Job: pull a finger shut. A nut on a screw moves along the palm, and two of these, one on each side, connect it to the finger's crank. Eight per hand, 1,200 a year.

The nut's trunnion and the crank's pin are both 2.97 mm thick, and stand 12.5 mm apart while the nut pulls. The link tilts between about -8° and 9° as the nut travels. If someone knocks the finger's back, the crank must be able to come 2.4 mm nearer to the nut without moving it. A spring behind the nut resists this through a flat washer, whose face stands 3.0 mm behind the trunnion's centre. The washer must keep that place at every tilt.

Worst pull: 700 N on each link. Sideways there is 1.3 mm between the nut and the channel's wall; up and down there are 3.8 mm from the trunnion. Greased, some dust.

A flat tie in 1.3 mm of width suggests 1 mm sheet. The narrowest place is beside the slot that lets the finger give: two rails of 1 x 1 mm carry 700 N, which is 350 MPa. Spring-hard 301 stainless takes that with ample margin. The outline and slot are laser-cut, and only the crank's eye is reamed, to 3 mm.

The slot is 3.2 mm wide and lets the trunnion travel the 2.4 mm asked for. In normal work the trunnion pulls at its rear end, behind which 1.5 mm of metal is left.

The tail is an arc of 3.0 mm radius about the trunnion's working place. The washer therefore rests at the same distance at any tilt, and the spring's force stays even.

In front of the slot the link narrows to 3.2 mm, then widens to an eye of 2.6 mm radius, which leaves 1.1 mm on each side of the hole.

The model, in build123d:

```python
"""Pull link."""

from build123d import *

LINK_THICK = 1
PIVOT_D = 3
NUT_BACK = 2.9
PULL_LENGTH = 12.5
PULL_EYE = 2.6
PULL_WAIST = 3.2
PULL_SLOT, PULL_RAIL, PULL_TAIL = (2.4, 3.2), 1, NUT_BACK + 0.1  # the slot that lets a finger give: travel and width; metal beside it; radius of the end behind it


def outline(*corners):
    """A polygon that faces up, whichever way round its corners run."""
    area = sum(a[0] * b[1] - a[1] * b[0] for a, b in zip(corners, corners[1:] + corners[:1]))
    with BuildSketch() as sketch:
        Polygon(*(corners if area > 0 else corners[::-1]), align=None)
    return sketch.sketch


def pull_link_outline():
    """The nut pulls at the slot's rear end, and pushes through its spring, or at the front end if the finger is held; a knock on the finger's back slides the link along the slot."""
    travel, width = PULL_SLOT
    half, first = width / 2 + PULL_RAIL, (width - PIVOT_D) / 2
    with BuildSketch() as sketch:
        Circle(PULL_TAIL)
        Rectangle(2 * PULL_TAIL, 2 * half, mode=Mode.INTERSECT)
        add(outline((0, -half), (travel + 0.6, -half), (travel + 2.8, -PULL_WAIST / 2), (PULL_LENGTH, -PULL_WAIST / 2), (PULL_LENGTH, PULL_WAIST / 2), (travel + 2.8, PULL_WAIST / 2), (travel + 0.6, half), (0, half)))
        with Locations((PULL_LENGTH, 0)):
            Circle(PULL_EYE)
        with Locations(((first + travel) / 2, 0)):
            SlotCenterToCenter(travel - first, width, mode=Mode.SUBTRACT)
    return sketch.sketch


shape = pull_link_outline()
holes = [(PULL_LENGTH, 0, PIVOT_D)]
plane = Plane.YZ
thickness = LINK_THICK

with BuildPart() as part:
    with BuildSketch(plane):
        add(shape)
        for u, v, d in holes:
            with Locations((u, v)):
                Circle(d / 2, mode=Mode.SUBTRACT)
    extrude(amount=thickness)

result = part.part
```
